The round horn on top of a hobby servo turns the shaft's motion into a pushrod's pull. Heights are from the horn's lower end.

1. The shaft has a 25-tooth serration, 5.9 mm over the tips and 5.3 mm at the roots, and enters 3 mm.
2. An M2.5 screw with a head 5 mm across and 2.1 mm high holds the horn on the shaft's end.
3. The servo's collar, 10.4 mm across, ends 0.3 mm below the horn. Pushrod ends need about 3 mm of free height above that collar.
4. Links are 1.5 mm. Users want several holes to choose from in each of four directions, none closer than 7 mm to the axis.
5. Stall torque is 0.64 N·m, taken through any one hole.
6. It must push on by hand without rocking. 60,000 are needed a year.

Acetal suits a part that is pushed on and off a spline and has steel links turning in it, and it moulds in one piece.

The disc is 21 mm across and 2.1 mm thick. Each of the four rows has three holes, the middle one 7.5 mm out and the others 3.5 mm to either side. At 7.5 mm the pull is 0.64 / 0.0075 = 85 N, which presses the hole at 85 / (1.5 × 2.1) = 27 MPa. The holes are 1.6 mm (`LINK_D`), because 1.5 mm, the size of the links themselves, would leave no play for a link to enter and turn.

A 9.2 mm hub carries the disc 3.4 mm up, so pushrod ends pass over the collar. It leaves about 1.6 mm of wall round the serration, whose flanks see about 10 MPa. The socket is 0.01 mm smaller in radius than the shaft, for a snug push fit, and has a lead-in.

The screw bears on a 1 mm web in a 5.6 mm well. Eight pockets, 1 mm deep, core out the thick ring round the well, and ribs of 0.45 mm between them tie its rim to the disc.

The part in build123d (millimetres):

```python
"""Disc horn. A disc with four rows of three link holes, on a splined hub."""

import math
from build123d import *

DRAFT = 0.5
EDGE_BREAK = 0.1
OUTPUT_Z = 27.4
SHAFT_TOP = 16.1
SPLINE_TEETH = 25
SPLINE_D = 5.9
SPLINE_ROOT = 5.3
SPLINE_GRIP = 0.01
INNER_DRAFT = 1
HORN_D, HORN_T, HORN_TOP = 21, 2.1, 46
HORN_HUB_D, HORN_ENGAGED, HORN_WEB = 9.2, 3, 1
LINK_D, LINK_R, LINK_PITCH = 1.6, 7.5, 3.5  # the holes are 0.1 wider than the links, which turn in them
WELL_D, RIM_D, RIM_H = 5.6, 7.2, 0.35
POCKET_D, POCKET_DEEP, POCKETS, SPOKE = 9.5, 1, 8, 0.45
HORN_HOLE = 2.7
HORN_Z = OUTPUT_Z + SHAFT_TOP - HORN_ENGAGED


def lean(height, angle=DRAFT):
    return height * math.tan(math.radians(angle))


def level(z):
    return Plane.XY.offset(z)


UP = (Align.CENTER, Align.CENTER, Align.MIN)


def spline_corners(grip=0):
    """The serration of the output spline, with a land at each tip and root."""
    pitch = 2 * math.pi / SPLINE_TEETH
    tooth = ((SPLINE_D, -0.09), (SPLINE_D, 0.09), (SPLINE_ROOT, 0.42), (SPLINE_ROOT, 0.58))
    return [((d / 2 - grip) * math.cos((k + part) * pitch), (d / 2 - grip) * math.sin((k + part) * pitch)) for k in range(SPLINE_TEETH) for d, part in tooth]


top = HORN_TOP - HORN_Z
with BuildPart() as horn:
    with Locations((0, 0, top - HORN_T)):
        Cone(HORN_D / 2, HORN_D / 2 - lean(HORN_T, INNER_DRAFT), HORN_T, align=UP)
    fillet(horn.edges().group_by(Axis.Z)[-1], 2 * EDGE_BREAK)
    Cone(HORN_HUB_D / 2 - lean(top - HORN_T, INNER_DRAFT), HORN_HUB_D / 2, top - HORN_T, align=UP)
    # Rim round the screw's well, and the ribbed pockets that core out the hub
    with Locations((0, 0, top)):
        Cylinder(RIM_D / 2, RIM_H, align=UP)
    with BuildSketch(level(top)):
        Circle(POCKET_D / 2)
        Circle(RIM_D / 2, mode=Mode.SUBTRACT)
        with PolarLocations(POCKET_D / 2, POCKETS):
            Rectangle(POCKET_D / 2, SPOKE, mode=Mode.SUBTRACT)
    extrude(amount=-POCKET_DEEP, mode=Mode.SUBTRACT)
    # The ribs between the pockets rise from the face to the top of the rim
    with BuildSketch(Plane.XZ):
        Polygon((WELL_D / 2, top), (POCKET_D / 2, top), (RIM_D / 2 - EDGE_BREAK, top + RIM_H), (WELL_D / 2, top + RIM_H), align=None)
    rib = extrude(amount=SPOKE / 2, both=True, mode=Mode.PRIVATE)
    with PolarLocations(0, POCKETS):
        add(rib)
    with Locations((0, 0, top + RIM_H)):
        CounterBoreHole(HORN_HOLE / 2, WELL_D / 2, top + RIM_H - HORN_ENGAGED - HORN_WEB)
    # Link holes
    with Locations((0, 0, top)):
        with PolarLocations(LINK_R, 4):
            with GridLocations(0, LINK_PITCH, 1, 3):
                Hole(LINK_D / 2)
    with BuildSketch():
        Polygon(*spline_corners(SPLINE_GRIP), align=None)
    extrude(amount=HORN_ENGAGED, mode=Mode.SUBTRACT)
    Cone(SPLINE_D / 2 + EDGE_BREAK, SPLINE_D / 2 - 0.4, 0.5, align=UP, mode=Mode.SUBTRACT)

result = horn.part
```
